This cover leads air from a vacuum robot's dust bin to its fan motor. Datum: body axis and floor, x rearward.

It stands on a plate at z 25.6. Its place there has corners (52.5, ±44), (65.5, ±44) and (116, ±22), rounded 2.5, 8 and 14. A spigot 1.2 high runs 1.8 inside that edge. Screws of 2.9 mm go down at (61, ±49).

The motor, 24.4 across, stands at (91, 0), its terminals reaching z 59.7. The deck above is at z 62. In front, a foam frame 80 x 34 with an opening of 70 x 24, centred at z 43, is glued to this cover.

The motor's lead leaves at the rear, x 116, z 31, in a grommet with a 5 mm groove for a 1.6 wall. The grommet already lies in a half cradle 8 wide, up to z 30.9.

With the bin out, no child's finger may get through. Flow 5 l/s, suction 1.2 kPa. 100,000 a year.

Little height is left between terminals and deck, so the roof is 1.5 mm thick: top at 61.7, inside at 60.2. The walls are 1.6 mm, follow the plate's outline and drop over the spigot, which locates them and lengthens the leak path.

It is a plain deep cup, injection moulded in ABS, with 1 degree of draft upward. A slide forms the front grille: 13 columns and two rows of slots, each 3.8 wide and 11.15 high. That width stops a finger, and the bars between are 1.7. Open area is about 26 x 41.5 = 1,080 mm², so 5 l/s passes at only 4.6 m/s. The whole grille stays inside the foam's opening.

At the rear, a notch open at the rim ends in a half round of 5 mm. The finished lead with its grommet is laid in the cradle first, and the cover shuts over it; a closed hole would mean threading the lead before fitting its plug. Two ears, 2 mm thick, take the screws.

The model, in build123d:

```python
"""Fan hood."""

from functools import cache
from math import acos, atan2, cos, degrees, hypot, radians, sin, tan
from build123d import *

WALL, THIN_WALL = 2.0, 1.6
DRAFT = 1.0
SHUT_DRAFT = 3.0
CLEAR = 3.3
PORT_Z0 = 31.0
PORT_Z1 = 55.0
GRILLE_SLOTS, GRILLE_PITCH, GRILLE_BAR = 13, 5.5, 1.7  # keeps a child's finger from the impeller while the bin is out
SCROLL_Z = 24.0
SCROLL_LID_T = 1.6
HOOD_X, HOOD_BACK_X, HOOD_HALF, HOOD_Z = 52.5, 116.0, 44.0, 61.7
GROMMET_D = 5.0
GROMMET_Z = 31.0
CRADLE_W = 8.0
HOOD_SCREWS = [(61, -49), (61, 49)]
CUT = Mode.SUBTRACT


def polar(r, angle, centre=(0, 0)):
    return centre[0] + r * cos(radians(angle)), centre[1] + r * sin(radians(angle))


def facing_up(edges):
    face = Face(Wire(edges))
    return face if face.normal_at().Z > 0 else -face


def outline(*corners):
    """A face through corners (x, y), or (x, y, radius) where they are rounded."""
    points, turns, edges = [Vector(c[0], c[1]) for c in corners], [], []
    for k, corner in enumerate(corners):
        p, r = points[k], corner[2] if len(corner) > 2 else 0
        u, v = (points[k - 1] - p).normalized(), (points[(k + 1) % len(points)] - p).normalized()
        half = radians(u.get_angle(v)) / 2
        turns.append((p + u * (r / tan(half)), p + (u + v).normalized() * (r / sin(half) - r), p + v * (r / tan(half))) if r else (p,))
    for k, turn in enumerate(turns):
        if (turn[0] - turns[k - 1][-1]).length > 1e-6:
            edges.append(Edge.make_line(turns[k - 1][-1], turn[0]))
        if len(turn) == 3:
            edges.append(Edge.make_three_point_arc(*turn))
    return facing_up(edges)


def panel(x0, x1, y0, y1, r=0):
    return outline((x0, y0, r), (x1, y0, r), (x1, y1, r), (x0, y1, r))


def centred(length, width, r=0, at=(0, 0)):
    return panel(at[0] - length / 2, at[0] + length / 2, at[1] - width / 2, at[1] + width / 2, r)


def disc(d, at=(0, 0)):
    return Face(Wire.make_circle(d / 2, Plane((*at, 0))))


def symmetric(*corners):
    """An outline from its corners on the +y side."""
    return outline(*corners, *[(c[0], -c[1], *c[2:]) for c in corners[::-1] if c[1]])


def hull(*circles):
    """A belt round circles (x, y, radius), given anticlockwise."""
    pairs = list(zip(circles, circles[1:] + circles[:1]))
    normals = [degrees(atan2(b[1] - a[1], b[0] - a[0]) - acos((a[2] - b[2]) / hypot(b[0] - a[0], b[1] - a[1]))) for a, b in pairs]
    edges = []
    for k, (a, b) in enumerate(pairs):
        sweep = (normals[k] - normals[k - 1]) % 360
        edges.append(Edge.make_three_point_arc(*[polar(a[2], normals[k - 1] + sweep * f, a) for f in (0, 0.5, 1)]))
        edges.append(Edge.make_line(polar(a[2], normals[k], a), polar(b[2], normals[k], b)))
    return facing_up(edges)


def grown(face, by):
    return facing_up(face.face().outer_wire().offset_2d(by, kind=Kind.INTERSECTION).edges())


def drafted(sketch, z0, z1, angle=DRAFT):
    """The sketch extruded from z0 to z1, its walls leaning in toward z1."""
    way = 1 if z1 > z0 else -1
    solid = Solid.extrude(sketch.face().translate((0, 0, z0)), (0, 0, z1 - z0))
    walls = [f for f in solid.faces() if abs(f.normal_at().Z) < 0.5]
    return solid.draft(walls, Plane((0, 0, z0), z_dir=(0, 0, way)), angle) if angle else solid


def straight(sketch, z0, z1):
    return drafted(sketch, z0, z1, 0)


def bore(d, z0, z1, at=(0, 0)):
    return straight(disc(d, at), z0, z1)


def radial(angle):
    """Sketch plane that looks at the body from outside: x along the wall, y up, z the radius."""
    return Plane((0, 0, 0), x_dir=(*polar(1, angle + 90), 0), z_dir=(*polar(1, angle), 0))


REAR = radial(0)


def hood_outline(grow=0):
    return grown(symmetric((HOOD_X, HOOD_HALF, 2.5), (HOOD_X + 13, HOOD_HALF, 8), (HOOD_BACK_X, 22, 14)), grow or 1e-3)


def grommet_seat():
    return REAR * bore(GROMMET_D, HOOD_BACK_X - 5, HOOD_BACK_X + 2, (0, GROMMET_Z))


def cradle_notch():
    """Opening in the hood's rim: the grommet, on the finished lead, is laid in its cradle, and the hood shuts over it."""
    return drafted(centred(7, CRADLE_W + 0.6, 0, (HOOD_BACK_X - 1.5, 0)), SCROLL_Z + SCROLL_LID_T, GROMMET_Z, SHUT_DRAFT)


@cache
def make_fan_hood():
    low, row = SCROLL_Z + SCROLL_LID_T, (PORT_Z1 - PORT_Z0 + GRILLE_BAR) / 2
    with BuildPart() as hood:
        add(drafted(hood_outline(), low, HOOD_Z))
        add([straight(hull((x, y, 4.3), (x, y * 0.85, 4.3)), low, low + WALL) for x, y in HOOD_SCREWS])
        add([drafted(hood_outline(-THIN_WALL), low, HOOD_Z - 1.5), cradle_notch(), grommet_seat(), *[bore(CLEAR, low, low + WALL, at) for at in HOOD_SCREWS]], mode=CUT)
        with BuildSketch(REAR.offset(HOOD_X - 1)):
            with Locations((0, (PORT_Z0 + PORT_Z1) / 2)), GridLocations(GRILLE_PITCH, row, GRILLE_SLOTS, 2):
                RectangleRounded(GRILLE_PITCH - GRILLE_BAR, row - GRILLE_BAR, 1)
        extrude(amount=5, mode=CUT)
    return hood.part


result = make_fan_hood()
```
